We need the frame of a 27 g quadcopter, which also carries all its electronics. Datum: its centre, x right, y to the nose.

- Motors: 6 mm cans pass through at (±31, ±31), thrust 0.12 N up or down, 50 mm propellers below.
- Legs: one round each motor, its axis 5° anticlockwise of the outward diagonal. Its 3 mm wide fingers pass through, 4.2 mm from the motor axis outboard and 4.6 inboard. Snap tongues 2.4 mm wide reach 4.25 mm, and 4.65 mm at the barbs that catch under the frame, at 90° and -76° from the leg's axis. They grip a thickness of 1.08 to 1.32 mm.
- Battery cradle above, fin below: 1.4 mm screws at (±10.4, 0); 1 mm pegs at (±9.5, 2.5) and (0, 3).
- Motor sockets: two 0.3 mm pins, 1.25 mm apart, centred at (±25.5, ±26.5), square to an outward line 38° off x.
- Power leads at (1.6, -16.8) and (4.8, -16.8); antenna wire at (-5.6, 15.6).

Dry use, falls from 2 m, 50,000 a year.

Since the frame must carry circuits, I make it the circuit board: FR4, 1.2 mm thick, in the middle of the legs' grip range. A central deck takes the electronics. Each motor pad hangs on two struts, 2.0 and 1.9 mm wide, round a window that lets the propeller breathe. Thrust at up to 31 mm from the struts' roots gives 0.12 x 31 / (3.9 x 1.2² / 6) = 4 MPa, so falls and not flight will find the limit.

The outline is routed, with 0.5 mm corners in the notches. The motor holes are 6.15 mm. Finger notches have 0.05 mm of play on each side, because they locate the leg. Tongue notches have 0.3 mm at the sides, which only have to let the tongue through, and none at the end, where the barb catches 0.4 mm of the board's underside. The deeper inboard notch keeps a leg from going in backwards. Screw holes are 1.6 mm and peg holes 1.3 mm, and the off-centre pegs allow only one way round for cradle and fin.

The model, in CadQuery:

```python
"""Frame board, drawn with its underside at z = 0.

BOARD_Z, BOARD_TOP and the places of motors and sockets count height from the floor under the standing craft; only their x, y and angle shape the board.
"""

import math
import cadquery as cq

MOTOR_XY = 31
ARMS = {"front right": (1, 1), "front left": (-1, 1), "rear left": (-1, -1), "rear right": (1, -1)}
LEG_SWING = 5  # every leg stands this far anticlockwise of its diagonal
BOARD_Z, BOARD_T = 23.6, 1.2
BOARD_TOP = BOARD_Z + BOARD_T
DECK_END, DECK_CORNER, WAIST = 20, 9, (12.4, 2.8)
PAD_EDGE, PAD_FORE, PAD_SIDE, PAD_NECK = 36.2, 27.7, 26.8, (29.2, 24.6)
PAD_BULGE = (33.2, 24.9)  # the front pads are round on their rear side
WINDOW = [(12.3, 5.8), (25.3, 22.6), (21.3, 28), (8.8, 17.2)]
ROUTER_R, CORNER_R, DECK_BLEND = 0.5, 0.9, 5
MOTOR_HOLE, FINGER_PLAY, TONGUE_PLAY = 6.15, 0.05, 0.3
SCREW_X, SCREW_HOLE = 10.4, 1.6
PEG_HOLE = 1.3
CRADLE_PEGS, FIN_PEG = [(9.5, 2.5), (-9.5, 2.5)], (0, 3)  # cradle and fin fit one way round
SOCKET_AT, SOCKET_FACING = (25.1, 26.2), 38
POWER_HOLES, POWER_HOLE = {"plus": (4.8, -16.8), "minus": (1.6, -16.8)}, 0.9
ANTENNA_AT, ANTENNA_HOLE = (-5.6, 15.6), 0.5
CAP_R = 4.25
FINGER_W = 3
FINGER_R = {0: 4.2, 180: 4.6}
TONGUE_ANGLES = (90, -76)
TONGUE_W = 2.4
PICO_PITCH = 1.25
PICO_PIN_OFFSET = 0.45
PICO_HOLE = 0.5


def tan(degrees):
    return math.tan(math.radians(degrees))


def motor_place(arm):
    """On the floor under a motor, with x along its leg."""
    sx, sy = ARMS[arm]
    return cq.Location((sx * MOTOR_XY, sy * MOTOR_XY, 0), (0, 0, math.degrees(math.atan2(sy, sx)) + LEG_SWING))


def socket_place(arm):
    """On the board's top face, with x toward the motor."""
    sx, sy = ARMS[arm]
    facing = math.degrees(math.atan2(sy * tan(SOCKET_FACING), sx))
    return cq.Location((sx * SOCKET_AT[0], sy * SOCKET_AT[1], BOARD_TOP), (0, 0, facing))


def socket_pins(arm):
    pins = [socket_place(arm) * cq.Location((PICO_PIN_OFFSET, side * PICO_PITCH / 2, 0)) for side in (-1, 1)]
    return [pin.toTuple()[0][:2] for pin in pins]


def motor_cutter():
    """A notched motor hole, with x along the leg."""
    cutter = cq.Workplane("XY").circle(MOTOR_HOLE / 2).extrude(BOARD_T)
    notches = [(angle, r + FINGER_PLAY, FINGER_W + 2 * FINGER_PLAY) for angle, r in FINGER_R.items()] + [(angle, CAP_R, TONGUE_W + 2 * TONGUE_PLAY) for angle in TONGUE_ANGLES]
    for angle, reach, width in notches:
        notch = (
            cq.Workplane("XY")
            .box(reach, width, BOARD_T, centered=(False, True, False))
            .edges("|Z")
            .fillet(ROUTER_R)
            .rotate((0, 0, 0), (0, 0, 1), angle)
        )
        cutter = cutter.union(notch)
    return cutter.val()


def routed_board():
    """The routed shape: deck, struts, windows and the four notched motor holes."""
    front = [(DECK_CORNER, DECK_END), (PAD_FORE, PAD_EDGE), (PAD_EDGE, PAD_EDGE), (PAD_EDGE, PAD_SIDE)]
    rear = [(x, -y) for x, y in [WAIST, PAD_NECK, *front[::-1]]]
    half = (
        cq.Workplane("XY")
        .moveTo(0, DECK_END)
        .polyline(front, includeCurrent=True)
        .threePointArc(PAD_BULGE, PAD_NECK)
        .polyline([WAIST, *rear, (0, -DECK_END)], includeCurrent=True)
        .close()
        .extrude(BOARD_T)
    )
    half = half.edges("|Z").filter(lambda e: e.Center().x > DECK_CORNER + 1).fillet(CORNER_R)
    half = half.edges("|Z").filter(lambda e: 1 < e.Center().x < DECK_CORNER + 1).fillet(DECK_BLEND)
    window = cq.Workplane("XY").polyline(WINDOW).close().extrude(BOARD_T).edges("|Z").fillet(CORNER_R)
    routed = half.cut(window).cut(window.mirror("XZ")).mirror("YZ", union=True)
    cutter = motor_cutter()
    for arm in ARMS:
        routed = routed.cut(cq.Workplane(obj=cutter.moved(motor_place(arm))))
    return routed


board = routed_board()
for d, places in [(SCREW_HOLE, [(SCREW_X, 0), (-SCREW_X, 0)]), (PEG_HOLE, [*CRADLE_PEGS, FIN_PEG]), (POWER_HOLE, list(POWER_HOLES.values())),
                  (ANTENNA_HOLE, [ANTENNA_AT]), (PICO_HOLE, [p for arm in ARMS for p in socket_pins(arm)])]:
    board = board.cut(cq.Workplane("XY").pushPoints(places).circle(d / 2).extrude(BOARD_T))

result = board
```
